Two limit switch boards have to sit inside an aluminium rail, and their distance sets a recliner drive's stroke. Please design what carries them; 200,000 a year.

The rail is 332.7 mm long. Two facing grooves, 1.3 mm wide and 30.0 mm apart at their floors, run its whole length, 1.3 mm above its bottom. The carrier is pushed in from the far end.

Measured from the leading end, the boards' centres are at 67.4 and 301.4 mm. Each board is 46 x 25.6 mm. From its centre, along and across, it has:
- 2 mm rivets at (±15, -5)
- switch pins at (-8.1, -10.5), (0.7, -10.5) and (8, -10.5), soldered beneath
- wire joints at (±20, 9.3), also proud beneath

Two 2.1 mm wires lie side by side, 3 mm apart, 9.3 mm off the centre line. They need tying down at 23.7, 133.7 and 233.7 mm with ties 2.5 x 0.9 mm. It carries 29 V next to the metal rail.

Everything here is flat, and the carrier has to insulate live joints from the rail. A strip of rigid PVC, 1 mm thick, carries the boards and holds them off the rail. Under the joints themselves it is open, and there air has to insulate. It is cut on a steel-rule die, whose punches place both boards' holes in one stroke. Their distance of 234 mm therefore doesn't depend on the assembler.

The strip is 29.7 mm wide, which leaves 0.15 mm a side in the grooves: enough to slide over 330 mm, and little enough for the switches. The corners of its leading end are cut back by 2 mm over a length of 4 mm, so it finds the grooves.

Each board has two 2.1 mm rivet holes. Three holes of 3.5 mm and two of 7 mm make room for its solder joints, so it lies flat. Through these holes the live joints face the bare rail, 1 + 1.3 = 2.3 mm below the board. They must be trimmed to stand at most 1.5 mm proud, which leaves 0.8 mm of air, ample for 29 V. Three pairs of slots, 1.3 mm wide and 6.1 mm apart, take the ties close beside the two wires.

The part in build123d (millimetres):

```python
"""Switch strip."""

import math
from build123d import *

STROKE = 198
RETRACTED = 154
FINE_DRAFT = 0.5
FIT = 0.1  # on the rivet holes' diameter, and on the width across the two wires
SOCKET_X = 71
RAIL_X0, RAIL_X1 = SOCKET_X + 0.3, 404
RAIL_L = RAIL_X1 - RAIL_X0
RAIL_HALF = 16.5
RAIL_WALL = 1.5
CABLE_Z = -9.3
WIRE_D = 2.1
WIRE_PITCH = 3
FIN_FACE = -1.65
FIN_RAMP = 20
FIN_FLAT = 16  # half the flat of the fin on the drive's carriage, which holds either switch tripped up to the hard stop
STRIP_T = 1
STRIP_W = 29.7
STRIP_NOSE = 2
STRIP_PLAY = RAIL_HALF - RAIL_WALL - STRIP_W / 2  # a side; the plunger's spring takes it up before the switch trips
PAD_X, RIVETS, RIVET_D = 20, [(-15, -5), (15, -5)], 2
CABLE_TIE = (2.5, 0.9)
CABLE_TIE_XS = (95, 205, 305)
SWITCH_FRONT = 1.5
SWITCH_PINS = (-8.1, 0.7, 8)
SWITCH_PIN_Y = -10.5
PLUNGER_X = -2.7
PLUNGER_R = 1
PLUNGER_OUT = 1.9
PLUNGER_TRIP = 0.8
PLUNGER_PRESSED = PLUNGER_TRIP + STRIP_PLAY  # at either end of the stroke, with the strip in the middle of its grooves
OVERTRAVEL = FIN_FACE + SWITCH_FRONT + PLUNGER_OUT - PLUNGER_PRESSED
TRIP_X = (FIN_FLAT + (OVERTRAVEL - FIN_FLAT * math.tan(math.radians(FINE_DRAFT))) / math.tan(math.radians(FIN_RAMP))
          + PLUNGER_R * math.tan(math.radians(FIN_RAMP / 2)))
BOARD_XS = (RETRACTED - TRIP_X - PLUNGER_X, RETRACTED + STROKE + TRIP_X - PLUNGER_X)


def both_sides(half):
    """An outline from its half on one side of the sketch's first axis."""
    return half + [(u, -v) for u, v in reversed(half) if v]


def strip_holes():
    """Diameter and place of each hole: for the boards' rivets, and under their solder joints."""
    one = [(3.5, (x, SWITCH_PIN_Y)) for x in SWITCH_PINS] + [(7, (x, -CABLE_Z)) for x in (-PAD_X, PAD_X)] + [(RIVET_D + FIT, place) for place in RIVETS]
    return [(d, (board - RAIL_X0 + x, y)) for board in BOARD_XS for d, (x, y) in one]


def strip_slots():
    """Width and ends of each slot for the ties."""
    leg = (WIRE_PITCH + WIRE_D + FIT + CABLE_TIE[1]) / 2
    return [(1.3, *[(x - RAIL_X0 + s * CABLE_TIE[0] / 2, y - CABLE_Z) for s in (-1, 1)]) for x in CABLE_TIE_XS for y in (-leg, leg)]


def strip_outline():
    """Its nose leads it into the rail's grooves."""
    return both_sides([(0, STRIP_W / 2 - STRIP_NOSE), (2 * STRIP_NOSE, STRIP_W / 2), (RAIL_L, STRIP_W / 2)])


with BuildPart() as strip:
    with BuildSketch():
        Polygon(*reversed(strip_outline()), align=None)
        for d, place in strip_holes():
            with Locations(place):
                Circle(d / 2, mode=Mode.SUBTRACT)
        for width, start, end in strip_slots():
            SlotCenterPoint((Vector(start) + end) / 2, end, width, mode=Mode.SUBTRACT)
    extrude(amount=STRIP_T)

result = strip.part
```
